Seven of these sheets, bonded in line, form the stator core of a small three-phase motor, 2.4 to 2.5 mm tall, on a tube of 5.0 mm diameter. Outside it turn twelve magnets on an inner diameter of 12.3 mm, at up to 19,000 rpm under load; nine coils of 0.3 mm wire are wound on it over 0.1 mm of insulation, and the sheets must line up for that while they are stacked and bonded. The yearly need is 224,000.

Twelve poles at 19,000 rpm cycle the iron's field at 6 x 19,000 / 60 = 1,900 Hz, so this has to be thin electrical steel. Seven sheets of 0.35 make 2.45. Thinner sheet would lose less heat but needs more strokes and more stacking. At 224,000 a year a progressive die is the clear choice.

The outside is 12.0, for an air gap of 0.15, and the bore is 5.04, for a bonded fit on the tube. Nine teeth, 1.2 wide, carry the coils. A tooth's flux splits two ways in the yoke, so 0.69 of iron under the slots is enough. The teeth spread at the rim to catch more of the magnets' field, and leave slot mouths of 0.9, through which the insulated wire passes.

Slot corners have a radius of 0.18. A notch in the bore, 0.6 wide, keys the sheets on a mandrel. It sits under a tooth, where the iron is deepest.

The part in CadQuery (millimetres):

```python
"""Lamination."""

import math
import cadquery as cq

TUBE_D = 5.0
STATOR_D = 12.0
TEETH = 9
SHEET_T = 0.35
STATOR_BORE, YOKE_R, TOOTH_W, TOOTH_END, SLOT_MOUTH = TUBE_D + 0.04, 3.2, 1.2, 5.3, 0.9
SLOT_CORNER, NOTCH_W, NOTCH_R = 0.18, 0.6, 2.8  # the notch lines the sheets up on a keyed mandrel and clocks the pack on its base


def stator_slot():
    """Corners of the slot that lies about +x, open through the rim."""
    half = math.radians(180 / TEETH)
    c, s = math.cos(half), math.sin(half)
    flank = [(x * c + y * s, y * c - x * s) for x, y in ((YOKE_R, TOOTH_W / 2), (TOOTH_END, TOOTH_W / 2))]
    lip = flank[1][0] - (SLOT_MOUTH / 2 - abs(flank[1][1])) * math.tan(half)
    side = flank + [(lip, -SLOT_MOUTH / 2), (STATOR_D / 2 + 0.3, -SLOT_MOUTH / 2)]
    return side + [(x, -y) for x, y in side[::-1]]


def stator_notch():
    """The notch in the bore, under a tooth."""
    return (
        cq.Workplane("XY")
        .transformed(rotate=(0, 0, 180 / TEETH))
        .center(NOTCH_R - 0.9 / 2, 0)
        .rect(0.9, NOTCH_W)
        .extrude(SHEET_T)
    )


def slot_face():
    corners = stator_slot()
    return cq.Sketch().polygon(corners + corners[:1]).vertices().fillet(SLOT_CORNER).reset()


slot = cq.Workplane("XY").placeSketch(slot_face()).extrude(SHEET_T).val()

result = (
    cq.Workplane("XY")
    .circle(STATOR_D / 2)
    .circle(STATOR_BORE / 2)
    .extrude(SHEET_T)
    .cut(stator_notch())
    .polarArray(0, 0, 360, TEETH)
    .eachpoint(lambda loc: slot.moved(loc), combine="cut")
)
```
